Two of these connect an upright CR2032 coin cell (20 mm across, 3.2 mm thick) to the circuit board above it, one on each face, so 600,000 are needed a year. Take the board's underside and the cell's middle plane as datum. The cell slides up from below until its centre is 11.6 mm under the board. The board is 1 mm thick and has two 0.9 mm holes for each contact, 4.3 mm from the middle plane and 3.8 mm apart. A fixed plastic rib, 1.3 mm wide, stands about 4.4 mm from the middle plane, from 0.8 to 14.8 mm below the board, and can back the part. The contact should press with about 1 N, and the cell must never catch on it.

Spring force, solderability and a safe lead-in settle this part. It is phosphor bronze strip, 0.25 mm thick and 5 mm wide, blanked, formed on a multi-slide and nickel plated.

Two pins 0.7 mm wide go through the board, and a foot bent under it steadies the joint. The strip runs down against the rib, which takes the push, then folds back up toward the cell. The rising cell passes the fold and meets a sloping leaf, not a free end; the tip above bends away from it.

The leaf touches the cell 10.3 mm below the board with a rounded crest. It is 7.8 mm long from fold to crest, which alone would give 3 x 110,000 x 0.0065 / 7.8³ = 4.5 N/mm. But the fold bends too, and so does the back, which lifts off the rib below the crest's height. Leaf, fold (2 mm of strip, about 8.2 mm below the crest) and back add up to 7.8³ / 3 + 2 x 8.2² + 7.8³ / 3 = 450 mm³, so the rate is about 110,000 x 0.0065 / 450 = 1.6 N/mm. Formed about 0.7 mm more open than it sits, it presses with about 1.1 N.

The model, in CadQuery:

```python
"""Battery contact. It stands under the board on two pins and a foot, with its back on a fixed plastic rib. The leaf is folded up, so the cell meets no free end.
Heights count from 9.2 above the board's underside, and x from the cell's middle plane."""

from math import asin, atan2, copysign, cos, hypot, sin, tau
import cadquery as cq

LCD_T = 2
LCD_Z = -4.7
GUIDE_T = 1.2
GUIDE_GAP = 0.3
BOARD_T = 1
BOARD_TOP = LCD_Z - LCD_T - GUIDE_GAP - GUIDE_T
BOARD_Z = BOARD_TOP - BOARD_T
CELL_T = 3.2
CONTACT_T, CONTACT_W, CONTACT_R, CONTACT_X, CONTACT_Z, FOLD_R, FOLD_Z = 0.25, 5, 1.5, 4.3, -19.5, 0.65, -27.3
FOOT_L = 2.8
FOOT_W = 1.8
FOOT_GAP = 0.35
PIN_Y = 1.9
PIN_W = 0.7
PIN_L = 1.4
TOUCH_X, FOOT_Z = (CELL_T + CONTACT_T) / 2, BOARD_Z - CONTACT_T / 2
CONTACT = [(CONTACT_X - FOOT_L, FOOT_Z, 0), (CONTACT_X - FOLD_R, FOOT_Z - FOLD_R, -FOLD_R), (CONTACT_X - FOLD_R, FOLD_Z, -FOLD_R),
           (TOUCH_X + CONTACT_R, CONTACT_Z, -CONTACT_R), (TOUCH_X + 0.8, CONTACT_Z + 2, 0)]


def legs(course):
    """For each straight of a course: its heading and the turn that follows it."""
    headings = []
    for (x0, y0, r0), (x1, y1, r1) in zip(course, course[1:]):
        span = hypot(x1 - x0, y1 - y0)
        headings.append(atan2(y1 - y0, x1 - x0) - asin((r1 - r0) / span))
    turns = [(b - a) % copysign(tau, wheel[2]) for a, b, wheel in zip(headings, headings[1:], course[1:])]
    return list(zip(headings, [*turns, 0]))


def track(course, left=0):
    """The points of a line that runs beside a course: its ends, and the start, middle and end of each bend."""
    def beside(wheel, heading):
        x, y, r = wheel
        return x - (left - r) * sin(heading), y + (left - r) * cos(heading)

    points = [beside(course[0], legs(course)[0][0])]
    for (heading, turn), wheel in zip(legs(course), course[1:]):
        points.append(beside(wheel, heading))
        if turn:
            points += [beside(wheel, heading + turn / 2), beside(wheel, heading + turn)]
    return points


def strip(course, thickness):
    """The section of a strip that is bent along a course."""
    a, b = track(course, thickness / 2), track(course, -thickness / 2)[::-1]
    section = cq.Workplane("XZ").moveTo(*b[-1])
    for side in (a, b):
        section = section.lineTo(*side[0])
        for start, middle, end in zip(side[1::3], side[2::3], side[3::3]):
            section = section.lineTo(*start).threePointArc(middle, end)
        section = section.lineTo(*side[-1])
    return section.close()


shoulder = CONTACT_W / 2 - FOOT_W / 2 - FOOT_GAP
contact = strip(CONTACT, CONTACT_T).extrude(CONTACT_W / 2, both=True)

# foot
beside_foot = (
    cq.Workplane("YZ", origin=(0, 0, BOARD_Z))
    .rarray((CONTACT_W + FOOT_W) / 2, 1, 2, 1)
    .rect((CONTACT_W - FOOT_W) / 2, 2 * PIN_L)
    .extrude(2 * CONTACT_X)
)

# shoulders and pins
shoulders = (
    cq.Workplane("YZ", origin=(CONTACT_X, 0, BOARD_Z - PIN_L / 2))
    .rarray(CONTACT_W - shoulder, 1, 2, 1)
    .rect(shoulder, PIN_L)
    .extrude(CONTACT_T / 2, both=True)
)
pins = (
    cq.Workplane("YZ", origin=(CONTACT_X, 0, BOARD_Z))
    .rarray(2 * PIN_Y, 1, 2, 1)
    .rect(PIN_W, 2 * PIN_L)
    .extrude(CONTACT_T / 2, both=True)
)

result = contact.cut(beside_foot).union(shoulders.union(pins))
```
